A small gear motor drives a prosthetic elbow through a pinion on its 4 mm shaft, and this piece must support the pinion's outer end against tooth forces up to 220 N. Heights count from the outer face of the plate that carries the motor. The pinion's teeth, 8.3 mm over the tips, end at 4.9 mm; a 6 mm journal follows up to 7.3 mm and runs in a bush of 8 mm outside diameter and 2.4 mm length. A 31.7 mm wheel meshes from one side, its centre 19 mm from the motor's, between 0.7 and 4.7 mm high. The motor has M2 threads every 90° on a 17 mm circle, one of them under the wheel, and the plate offers 2 mm pin holes on that circle at 45° either side of the direction away from the wheel. The forearm's wall curves over it all, 29 mm from an axis 19 mm below the datum. 600 a year.

The bush must sit true to the motor's axis and stay there under side load. I mill the bridge from 7075, with the bush's bore and the two pin holes in one piece. The pins fix its position, and three long M2 screws clamp bridge, plate and motor together. The fourth thread lies under the wheel and stays unused.

The outline is a round of 11.2 mm radius, cut off 6 mm from the axis on the wheel's side. Underneath, a 5.1 mm high pocket clears the pinion in a 9.4 mm slot, 0.55 mm all round, and opens toward the wheel, whose rim clears by 1.2 mm. The 2.4 mm roof above it is exactly the bush's length.

That makes the bridge 7.5 mm high. Its outer corners come to 28.8 mm from the forearm's axis, just inside the wall, so the screw heads are countersunk.

The model, in build123d:

```python
"""Pinion bridge."""

import math
from build123d import *

ELBOW_MOTOR_PCD = 17
JOURNAL_BUSH_D = 8
BUSH_SEAT = 2.4
BRIDGE_R, BRIDGE_BACK, BRIDGE_FOOT, BRIDGE_H, BRIDGE_ROOM = 11.2, -6, -2.6, 7.5, 9.4
DOWEL = (2, 6)  # DIN 1472: its grooved half grips, and its plain half locates
CLEAR = {2: 2.2, 2.5: 2.7, 3: 3.2}
SUNK_SEAT = {2: 4.4, 3: 6.3}


def polar(r, angle, centre=(0, 0)):
    return (centre[0] + r * math.cos(math.radians(angle)), centre[1] + r * math.sin(math.radians(angle)))


def section(points):
    with BuildSketch(Plane.XZ) as half:
        Polygon(*points, align=None)
    return half.sketch


def sunk_hole(d, depth):
    """Clearance hole and seat of a countersunk screw whose face lies on z = 0."""
    head, hole = SUNK_SEAT[d] / 2, CLEAR[d] / 2
    with BuildPart() as seat:
        revolve(section([(0, 1), (head + 1, 1), (hole, hole - head), (hole, -depth), (0, -depth)]), Axis.Z)
    return seat.part


BRIDGE_SCREWS, BRIDGE_DOWELS = ([polar(ELBOW_MOTOR_PCD / 2, a) for a in angles] for angles in ((-90, 0, 90), (-45, 45)))


def bridge_plan():
    with BuildSketch() as plan:
        Circle(BRIDGE_R)
        with Locations((BRIDGE_BACK - BRIDGE_R, 0)):
            Rectangle(2 * BRIDGE_R, 2 * BRIDGE_R, mode=Mode.SUBTRACT)
        fillet(plan.vertices().filter_by_position(Axis.X, -BRIDGE_R, 0), 2)
    return plan.sketch


def bridge_room():
    """Room for the pinion and the counter wheel's rim."""
    with BuildSketch() as room:
        SlotCenterPoint((BRIDGE_FOOT, 0), (0, 0), BRIDGE_ROOM)
        with Locations((BRIDGE_FOOT - 5, 0)):
            RectangleRounded(10, 2 * BRIDGE_R + 8, 3.5)
    return room.sketch


with BuildPart() as bridge:
    extrude(bridge_plan(), BRIDGE_H)
    extrude(bridge_room(), BRIDGE_H - BUSH_SEAT, mode=Mode.SUBTRACT)
    Hole(JOURNAL_BUSH_D / 2)
    with Locations(*BRIDGE_DOWELS):
        Hole(DOWEL[0] / 2)
    with Locations(*[(x, y, BRIDGE_H) for x, y in BRIDGE_SCREWS]):
        add(sunk_hole(2, BRIDGE_H), mode=Mode.SUBTRACT)

result = bridge.part
```
